This wall closes the back of a mains-powered bench instrument and carries its connections. Sizes in mm: y from the middle, positive to the right as seen from behind, z from the bench.
- It stands on a plate whose top is at z = 42, with M4 threads 14 in from the wall's outer face at y = -200, 40 and 100.
- A plastic cover, 492 wide inside and 596 to its underside, rests on it and is screwed on with M4 at y = ±233, z = 85, 170 and 550.
- Blower inside and duct outside: centre (70, 483), four M4 screws on a 105 square, 92 bore. They weigh 0.4 and 1.7 kg.
- Snap-in openings: mains inlet 28 x 48 at (170, 150), USB 15 x 19.5 at (200, 325). D-sub opening 34 x 16 at (-70, 60).
- M4 protective-earth stud at (125, 150).
- At least 4000 mm² of vents near (-110, 190).
- 400 a year.

Nearly every feature is an opening in a flat face, so this is laser work, and a brake gives the stiffness. I use 1.5 mm galvanised steel: it conducts to the earth stud and needs no paint.

All four edges are folded inward 22 mm, which makes a pan. The lower flange takes the three foot screws, and the upper one supports the cover. The flanges stop 8 mm from the corners of the flat, so the bends never meet. The pan is 491 mm wide, 0.5 mm free on each side inside the cover.

Six 5.4 mm holes take clinch nuts for the cover screws, since 1.5 mm sheet is too thin for a good M4 thread. The earth stud clinches into a 4 mm hole. The blower and duct share four 4.5 mm holes, so one set of screws holds both. Twelve upright slots, 64 x 6 mm, give about 4500 mm² of vent.

The model, in build123d:

```python
"""Rear wall. Its x runs against the product's y."""

from build123d import *

def grid(xs, ys):
    return [(x, y) for x in xs for y in ys]


def corners(w, h, at=(0, 0)):
    return grid((at[0] - w / 2, at[0] + w / 2), (at[1] - h / 2, at[1] + h / 2))


def row(count, pitch, middle=0):
    return [middle + (i - (count - 1) / 2) * pitch for i in range(count)]


LENGTH = 640
WIDTH = 500
TOP = 600
SIDE = WIDTH / 2
SKIN = 4
REAR_R = 8
DUCT_Y = 70
SOCKET_D = 95
SHEET = 1.5
BASE_Z = 42
REAR_X = LENGTH - SKIN
INLET = (170, 150)
EARTH = (125, 150)
USB = (200, 325)
SERIAL = (-70, 60)
LASER_Z = 483
CLEAR = {3: 3.4, 4: 4.5, 5: 5.5, 6: 6.6}
SHELL_HOLES = grid((-233, 233), (85, 170, 550))
REAR_FEET = grid([REAR_X - 14], (-200, 40, 100))
BLOWER_HOLES = corners(105, 105, (DUCT_Y, LASER_Z))
X, Y, Z = Vector(1, 0, 0), Vector(0, 1, 0), Vector(0, 0, 1)
CUT = Mode.SUBTRACT
HANG = (Align.CENTER, Align.CENTER, Align.MAX)
HERE = [(0, 0)]


def facing(way, level, points=HERE):
    """Places on the plane at that level of an axis, their z along way; points give the other two coordinates."""
    axis = [abs(v) for v in way].index(1)
    return [Plane((*p[:axis], level, *p[axis:]), x_dir=Y if axis == 0 else X, z_dir=way).location for p in points]


def pad(size, z0, z1, r=0, at=HERE, mode=Mode.ADD):
    """A rectangle with corner radius r, extruded from z0 to z1."""
    with BuildSketch(Plane.XY.offset(z0)) as outline:
        with Locations(*at):
            RectangleRounded(*size[:2], r) if r else Rectangle(*size[:2])
    extrude(outline.sketch, z1 - z0, mode=mode)


def drill(places, d, depth):
    with Locations(*places):
        Cylinder(d / 2, depth, align=HANG, mode=CUT)


def holes(d, points=HERE):
    with Locations(*points):
        Hole(d / 2)


def slots(length, width, points, angle=0):
    with BuildSketch() as outline:
        with Locations(*points):
            SlotOverall(length, width, rotation=angle)
    extrude(outline.sketch, 50, both=True, mode=CUT)


def flange(a, b, up, height, t=SHEET, r=SHEET):
    """A leg bent toward up from the outer edge a-b of a sheet that lies to the left of that edge."""
    along = Vector(b) - Vector(a)
    with BuildSketch(Plane(a, x_dir=along.cross(up), z_dir=-along)) as section:
        with Locations((0, r + t)):
            Circle(r + t)
            Circle(r, mode=CUT)
        Rectangle(r + t, r + t, align=Align.MIN, mode=Mode.INTERSECT)
        with Locations((r, r + t)):
            Rectangle(t, height - r - t, align=Align.MIN)
    extrude(section.sketch, along.length, dir=along.normalized())


def end_wall(feet):
    """A pan with its flanges toward +z; y is the height in the product."""
    bend = REAR_R - SKIN
    half, low, high = SIDE - SKIN - 0.5 - bend, BASE_Z + bend, TOP - SKIN - bend
    pad((2 * half, high - low), 0, SHEET, at=[(0, (low + high) / 2)])
    for a, b in (((8 - half, low), (half - 8, low)), ((half, low + 8), (half, high - 8)), ((half - 8, high), (8 - half, high)), ((-half, high - 8), (-half, low + 8))):
        flange(a, b, Z, 22, r=bend - SHEET)
    drill(facing(-Y, BASE_Z, feet), 5.5, SHEET)


turned = lambda points: [(-y, z) for y, z in points]
with BuildPart() as p:
    end_wall([(-y, REAR_X - x) for x, y in REAR_FEET])
    slots(64, 6, grid(row(12, 12, 110), [190]), 90)
    holes(SOCKET_D - 2 * SHEET, turned([(DUCT_Y, LASER_Z)]))
    holes(CLEAR[4], turned(BLOWER_HOLES))
    holes(5.4, turned(SHELL_HOLES))  # clinch nuts
    holes(4, turned([EARTH]))  # earth stud
    pad((28, 48), 0, SHEET, 1, turned([INLET]), CUT)  # IEC 60320 C14 snap-in module
    pad((15, 19.5), 0, SHEET, 0.5, turned([USB]), CUT)  # keystone coupler
    pad((34, 16), 0, SHEET, 2, turned([SERIAL]), CUT)  # D-sub 9

result = p.part
```
